- Connects a plug pin of a relay to the stem of a fixed contact's bracket. Carries 10 A.
- Datum: the pin's axis, and the floor of the base at height 0.
- Pin: a tube, its mouth at +0.4 mm, bore 1.76 mm. From -12.2 mm it narrows, and from -12.7 to its end at -13.2 mm the hole is 1.3 mm. The joint is soldered there.
- Stem: flat, 2.2 mm wide, upright, from +4.6 mm up to a plastic boss at +8 mm. The face to be welded is 3.57 mm in front of the pin's axis, and its middle is 1.64 mm to the side.
- The weld is made first; the free end then goes down into the pin as the parts are joined.
- One million a year, inside a closed housing at up to 55 °C.

Both ends are upright but offset, so a plain wire with one crank does the job. I use bare copper, 1 mm in diameter: it passes the 1.3 mm tip with room for solder. At 10 A it runs at 13 A/mm², but it is only about 21 mm long, so it loses about 0.05 W.

The wire's axis must lie half a diameter behind the stem's face, 3.48 mm from the pin's axis. The wire leans 0.15 mm toward the stem in the tip hole, which leaves a crank of 3.33 mm.

The crank lies between heights 1.4 and 4 mm. With bends of 1.2 mm radius, the lower one starts above the pin's mouth and the upper one ends at the foot of the stem. The last 2.2 mm therefore lies flat for the weld, and the end at 6.8 mm stays 1.2 mm below the boss. A wire former bends and cuts it without scrap.

CAD program (FreeCAD, mm):

```python
"""NO link.

x runs up from the floor of the base. y runs toward the stem, from the axis of the wire in the pin,
which lies 0.15 mm from the pin's own axis."""

import math

import FreeCAD as App
import Part
from FreeCAD import Vector

PIN_L = 10
PIN_CIRCLE = 17.45
TIP_HOLE = 1.3
RING_H = 0.8
FLANGE = 2.4
HINGE_X, POLE_Z = 40.9, 5.2  # the edge of the yoke on which the armature rocks
SWING = 2.8  # degrees
ARM_T = 1.52
SHIELD_T = 1
CARRIER_Z = ARM_T + SHIELD_T
POLE_Y, CONTACT_X = 9.7, 14.3
BLADE_T = 0.3
BLADE_Z = CARRIER_Z + 1.5
KINK_X = 26.2
KINK = 1
CONTACT_H = 1
GAP = 0.9  # set by bending the brackets
BRACKET_T = 0.91
LINK_D, LINK_R, LINK_X0, LINK_X1 = 1, 1.2, -FLANGE - RING_H - PIN_L, 6.8
LINK_KNEES, LINK_LEAN = (1.4, 4), (TIP_HOLE - LINK_D) / 2  # a link lies against the side of the pin's tip
REST = (App.Placement(Vector(HINGE_X, 0, POLE_Z), App.Rotation(Vector(0, 1, 0), SWING))
        * App.Placement(Vector(-HINGE_X, 0, 0), App.Rotation()))
TIP = (App.Placement(Vector(KINK_X, 0, BLADE_T / 2), App.Rotation(Vector(0, 1, 0), KINK))
       * App.Placement(Vector(CONTACT_X - KINK_X, 0, 0), App.Rotation()))
MOVING_Z = (REST * App.Placement(Vector(0, 0, BLADE_Z), App.Rotation()) * TIP).Base.z
REACH = BLADE_T / 2 + 2 * CONTACT_H
NC_Z = MOVING_Z + REACH  # faces of the brackets that carry the fixed contacts
NO_Z = MOVING_Z - REACH - GAP
BRACKET_ZS = (NC_Z, NO_Z - BRACKET_T)
PINS = {n: (PIN_CIRCLE / 2 * math.sin(math.radians(45 * n - 22.5)),
            -PIN_CIRCLE / 2 * math.cos(math.radians(45 * n - 22.5)))
        for n in range(1, 9)}


def link_span(pin, bracket_z):
    """From the axis of a pin to that of a wire on the back of a bracket's stem: across, and toward the front."""
    return POLE_Y - PINS[pin][0], bracket_z - LINK_D / 2 - PINS[pin][1]


NO_SPAN = link_span(3, BRACKET_ZS[1])
NO_CRANK = math.hypot(*NO_SPAN) - LINK_LEAN
crank = NO_CRANK

# start, middle and end of the bend at the first knee
bend = math.atan2(crank, LINK_KNEES[1] - LINK_KNEES[0])
setback = LINK_R * math.tan(bend / 2)
a1 = Vector(LINK_KNEES[0] - setback, 0, 0)
a2 = a1 + Vector(LINK_R * math.sin(bend / 2), LINK_R * (1 - math.cos(bend / 2)), 0)
a3 = a1 + Vector(LINK_R * math.sin(bend), LINK_R * (1 - math.cos(bend)), 0)

# the second bend is the first, turned half round the middle of the slope
knees = Vector(sum(LINK_KNEES), crank, 0)
b1, b2, b3 = knees - a3, knees - a2, knees - a1

path = Part.Wire([
    Part.LineSegment(Vector(LINK_X0, 0, 0), a1).toShape(),
    Part.Arc(a1, a2, a3).toShape(),
    Part.LineSegment(a3, b1).toShape(),
    Part.Arc(b1, b2, b3).toShape(),
    Part.LineSegment(b3, Vector(LINK_X1, crank, 0)).toShape(),
])
profile = Part.Wire([Part.makeCircle(LINK_D / 2, Vector(LINK_X0, 0, 0), Vector(1, 0, 0))])
wire = path.makePipeShell([profile], True, False)

result = wire
Part.show(result)
```
